A 400 W servomotor in a painting robot's forearm turns the wrist's roll shaft through this pinion. The motor's shaft is 14 mm across and 30 mm long, with a 5 mm key. The wheel it drives has 33 teeth of module 1.5 on an axis 45 mm away, and its 10 mm wide teeth begin 51 mm from the motor's mounting face. Two other wheels, 46.5 mm across, turn on that same axis nearer the motor. Peak torque is 1.6 N m, top speed 3,670 rpm, in grease, and the pinion must pass through the motor's 50 mm mounting hole. Make 300 a year.

The centre distance gives 2 x 45 / 1.5 − 33 = 27 teeth, 43.5 mm over the tips, which passes the 50 mm hole. Tooth load is only 1.6 / 0.020 = 80 N, so reach governs the shape, not strength.

The wheel lies beyond the end of the shaft. I therefore put the teeth at the end of a long hub, 56 mm overall, starting 6 mm from the motor's face and gripping 24 mm of shaft. The hub is 28 mm across and clears the two nearer wheels by 45 − 14 − 23.25 = 7.75 mm. Going in, its tips just skim those wheels: 21.75 + 23.25 = 45 mm. The teeth are 12 mm wide, 1 mm more than the wheel's at each end.

A keyway runs right through the bore for simple broaching, and an M5 set screw near the motor end stops the pinion creeping along the shaft. It is 16MnCr5, turned, hobbed, case-hardened and ground.

The model, in build123d:

```python
"""R pinion. z = 0 is its motor end, 6 mm from the motor's mounting face, and z runs away from the motor."""

import math
from collections import namedtuple
from functools import cache
from build123d import *

PLAY = 0.02  # on the radius of turned slip fits
TIGHT = 0.008  # on the diameter of small bearings' seats
EASY = 0.012  # on the diameter of an outer ring that slides
PITCH = {3: 0.5, 4: 0.7, 5: 0.8, 6: 1, 8: 1.25, 10: 1.5, 12: 1.75}
CLEARANCE = {3: 3.4, 4: 4.5, 5: 5.5, 6: 6.6, 8: 9, 10: 11, 12: 13.5}
HEAD = {3: 5.5, 4: 7, 5: 8.5, 6: 10, 8: 13, 10: 16, 12: 18}
S_MODULE = 1.5
S_GEAR_TEETH = 92
S_PINION_TEETH = 28
S_FACE = 18
LEDGE_X = 60
MOTOR_PLATE_T = 20
HUB_BEARING_X = 110
BULKHEAD_END = 131
SPUR_MODULE, SPUR_FACE = 1.5, 10
PINION_TEETH, WHEEL_TEETH = {"R": 27, "B": 31, "T": 31}, {"R": 33, "B": 29, "T": 29}  # the motors reach 3670, 4490 and 3120 rpm
SPUR_AT = {"T": 63, "B": 77, "R": 91}  # where each wheel's teeth begin, along the arm
MOTOR_FACE = LEDGE_X - MOTOR_PLATE_T
PINION_START = MOTOR_FACE + 6
SHAFTS = {"R": (27.5, 23, 109, 684.5), "B": (19.5, 15, 85, 742), "T": (8, 0, 58, 813.5)}  # ground diameter, bore, from, to
KEY_RISE = {2: 0.8, 5: 2, 8: 3}  # how far a DIN 6885 key stands out of its shaft


def level(z, way=1, x=0, y=0):
    """A plane square to Z that looks up or down."""
    return Plane((x, y, z), x_dir=(1, 0, 0), z_dir=(0, 0, way))


def polar(r, angle):
    return r * math.cos(math.radians(angle)), r * math.sin(math.radians(angle))


def radial(r, angle, z, frame=Plane.XY):
    """A plane that looks outward from the axis of a frame."""
    return Plane(frame.location * Plane((*polar(r, angle), z), x_dir=(*polar(1, angle + 90), 0), z_dir=(*polar(1, angle), 0)).location)


def circle(pcd, count, start=0):
    return [polar(pcd / 2, start + 360 * k / count) for k in range(count)]


def corners(w, h):
    return [(-w / 2, -h / 2), (w / 2, -h / 2), (w / 2, h / 2), (-w / 2, h / 2)]


def oblong(u, v, w, h, r):
    """Outline of a rectangle with round corners: (u, v, radius) at each corner."""
    return [(u + a, v + b, r) for a, b in corners(w, h)]


def chamfered(points):
    """A profile in which each (r, z, c) is broken by a chamfer c."""
    out = []
    for a, b, c in zip(points[-1:] + points, points, points[1:] + points):
        ways = [(Vector(p[:2]) - Vector(b[:2])).normalized() * b[2] for p in (a, c)] if len(b) > 2 else [Vector()]
        out += [(b[0] + w.X, b[1] + w.Y) for w in ways]
    return out


CENTRE = [(0, 0)]


def sketch(points, plane=Plane.XY):
    with BuildSketch() as outline:
        Polygon(*[p[:2] for p in points], align=None)
        for r in {p[2] for p in points if len(p) > 2 and p[2]}:
            fillet([v for v in outline.vertices() if any(p[2:] == (r,) and math.dist(p[:2], (v.X, v.Y)) < 1e-4 for p in points)], r)
    return plane * outline.sketch.face()


def spin(profile, plane=Plane.XY, mode=Mode.ADD, rounded=False):
    """Revolves (r, z) points about the plane's normal; a third number is a chamfer, or if rounded a radius."""
    section = sketch(profile if rounded else chamfered(profile), Plane(plane.origin, x_dir=plane.x_dir, z_dir=-plane.y_dir))
    revolve(section, Axis(plane.origin, plane.z_dir), mode=mode)


def prism(points, height, plane=Plane.XY, mode=Mode.ADD):
    extrude(sketch(points, plane), height, dir=plane.z_dir, mode=mode)


Drilling = namedtuple("Drilling", "at out d depth tap thread kind")  # kind: point, flat or ream


def drilled(plane, points, d, depth, kind="point", tap=0, thread=0):
    return [Drilling(plane.from_local_coords(p[:2]), plane.z_dir, d, depth, tap, thread, kind) for p in points]


def tapped(plane, points, m, thread):
    return drilled(plane, points, round(m - PITCH[m] + 0.01, 1), thread + 3 * PITCH[m], tap=m, thread=thread)


def passing(plane, points, m, depth, sunk=0):
    """Clearance holes, counterbored if sunk."""
    return drilled(plane, points * bool(sunk), HEAD[m] + (0.5 if m < 5 else 1), sunk, "flat") + drilled(plane, points, CLEARANCE[m], depth + 0.5)


@cache
def drill_body(d, depth, tap, thread, kind):
    point = 0 if kind == "flat" else d / 2 / math.tan(math.radians(70))
    mouth = [(d / 2, -thread), (tap / 2, -thread), (tap / 2, 0)] if tap else [(d / 2, 0)]
    with BuildPart() as body:
        spin([(0, -depth - point), (d / 2, -depth), *mouth, (0, 0)])
    return body.part


def drill(holes):
    for flat in (True, False):
        if bodies := [Plane(h.at, z_dir=h.out) * drill_body(*h[2:]) for h in holes if (h.kind == "flat") == flat]:
            add(bodies, mode=Mode.SUBTRACT)


def keyway_top(bore, key):
    return bore / 2 + KEY_RISE[key] + 0.3


def keyway(bore, key, low, high):
    """DIN 6885 keyway through a hub, on +X."""
    top = keyway_top(bore, key)
    prism(oblong(top / 2, 0, top, key, 0), high - low, level(low), Mode.SUBTRACT)


def spur_teeth(module, teeth, low, high):
    """Cuts involute gaps, 20 degrees, with a tooth on +X."""
    pitch_r = module * teeth / 2
    base, root, tip = pitch_r * math.cos(math.radians(20)), pitch_r - 1.25 * module, pitch_r + 1.1 * module
    unrolled = lambda r: math.tan(a := math.acos(min(base / r, 1))) - a
    half_gap = lambda r: math.degrees((math.pi / 4 + 0.025) * module / pitch_r - unrolled(pitch_r) + unrolled(r))
    radii = (max(base, root + 0.2 * module), pitch_r, tip)
    with BuildSketch(level(low)) as gap:
        with BuildLine():
            left, right = ([polar(r, side * half_gap(r)) for r in radii] for side in (1, -1))
            ThreePointArc(*left)
            ThreePointArc(*right)
            Polyline(left[0], polar(root, half_gap(radii[0])), polar(root, -half_gap(radii[0])), right[0])
            Line(left[2], right[2])
        make_face()
    cutter = Solid.extrude(gap.sketch.face(), (0, 0, high - low))
    add([Rot(0, 0, 360 * (k + 0.5) / teeth) * cutter for k in range(teeth)], mode=Mode.SUBTRACT)


S_GEAR_SCREWS = circle(72, 6)


def journal(d):
    """Radius of the shaft that grips a bearing's inner ring."""
    return (d + 1.5 * TIGHT) / 2


KEY = 2
Spur = namedtuple("Spur", "profile teeth low high bore key holes journals", defaults=((), ()))
S_GEAR_TIP, S_PINION_TIP = (S_MODULE * (z + 2) / 2 for z in (S_GEAR_TEETH, S_PINION_TEETH))
WHEEL_TIP, PINION_TIP = ({axis: SPUR_MODULE * (z + 2) / 2 for axis, z in teeth.items()} for teeth in (WHEEL_TEETH, PINION_TEETH))
PINION_HUB, S_PINION_HUB, S_PINION_L, SET_SCREW_Z, S_SET_SCREW_Z = 14, 18, 44, 8, 34


def wrist_pinion(axis):
    low = SPUR_AT[axis] - PINION_START - 1
    high = low + SPUR_FACE + 2
    profile = [(7, 0, 0.5), (PINION_HUB, 0, 0.5), (PINION_HUB, low, 1), (PINION_TIP[axis], low), (PINION_TIP[axis], high), (7, high, 0.5)]
    return Spur(profile, PINION_TEETH[axis], low, high, 14, 5, tapped(radial(PINION_HUB, 90, SET_SCREW_Z), CENTRE, 5, 9))


def wheel(axis, behind, ahead, bearing):
    """The wheels run in one another between the motor plate and the bulkhead, pressed together by a wave washer; behind and ahead are the profile each side of the teeth."""
    low, high = SPUR_AT[axis], SPUR_AT[axis] + SPUR_FACE
    return Spur([*behind, (WHEEL_TIP[axis], low), (WHEEL_TIP[axis], high), *ahead], WHEEL_TEETH[axis], low, high, SHAFTS[axis][0], KEY, journals=[journal(bearing)])


SPURS = {
    "S centre gear": Spur([(28, 3), (44 + PLAY, 3), (44 + PLAY, 0, 0.5), (S_GEAR_TIP, 0), (S_GEAR_TIP, S_FACE), (58, S_FACE, 0.5), (58, 11, 1), (28, 11, 0.5)], S_GEAR_TEETH, 0, S_FACE, 88, 0,
                          passing(level(11), S_GEAR_SCREWS, 6, 8)),
    "S pinion": Spur([(12, 0, 0.5), (S_PINION_TIP, 0), (S_PINION_TIP, S_FACE + 2), (S_PINION_HUB, S_FACE + 2, 0.6), (S_PINION_HUB, S_PINION_L, 0.5), (12, S_PINION_L, 0.5)],
                     S_PINION_TEETH, 0, S_FACE + 2, 24, 8, tapped(radial(S_PINION_HUB, 90, S_SET_SCREW_Z), CENTRE, 5, 8)),
    "T wheel": wheel("T", [(4, 55, 0.3), (journal(15), 55, 0.5), (journal(15), 60), (8.7, 60), (8.7, 63, 1)],
                     [(8.7, 73, 1), (8.7, 76), (journal(15), 76), (journal(15), 81, 0.5), (4, 81, 0.8)], 15),
    "B wheel": wheel("B", [((24 + EASY) / 2, 76, 0.5), (15, 76), (15, 77)],
                     [(14.2, 87, 1), (14.2, 98), (journal(25), 98), (journal(25), 105, 0.5), (9.75, 105, 0.8), (9.75, 82), (11, 82), (11, 81), ((24 + EASY) / 2, 81)], 25),
    "R wheel": wheel("R", [((37 + EASY) / 2, 90, 0.5), (21, 90), (21, 91)],
                     [(22, 101, 0.6), (22, 108, 0.5), (19, 108), (19, HUB_BEARING_X), (journal(35), HUB_BEARING_X), (journal(35), BULKHEAD_END, 2), (13.75, BULKHEAD_END, 0.8), (13.75, 106),
                      (16.8, 106), (16.8, 105), ((37 + EASY) / 2, 105)], 35),
    **{f"{axis} pinion": wrist_pinion(axis) for axis in "RBT"}}
name = "R pinion"

gear = SPURS[name]
with BuildPart() as piece:
    spin(gear.profile)
    spur_teeth(SPUR_MODULE, gear.teeth, gear.low, gear.high)
    if gear.key:
        keyway(gear.bore, gear.key, min(p[1] for p in gear.profile), max(p[1] for p in gear.profile))
    drill(gear.holes)

result = piece.part
```
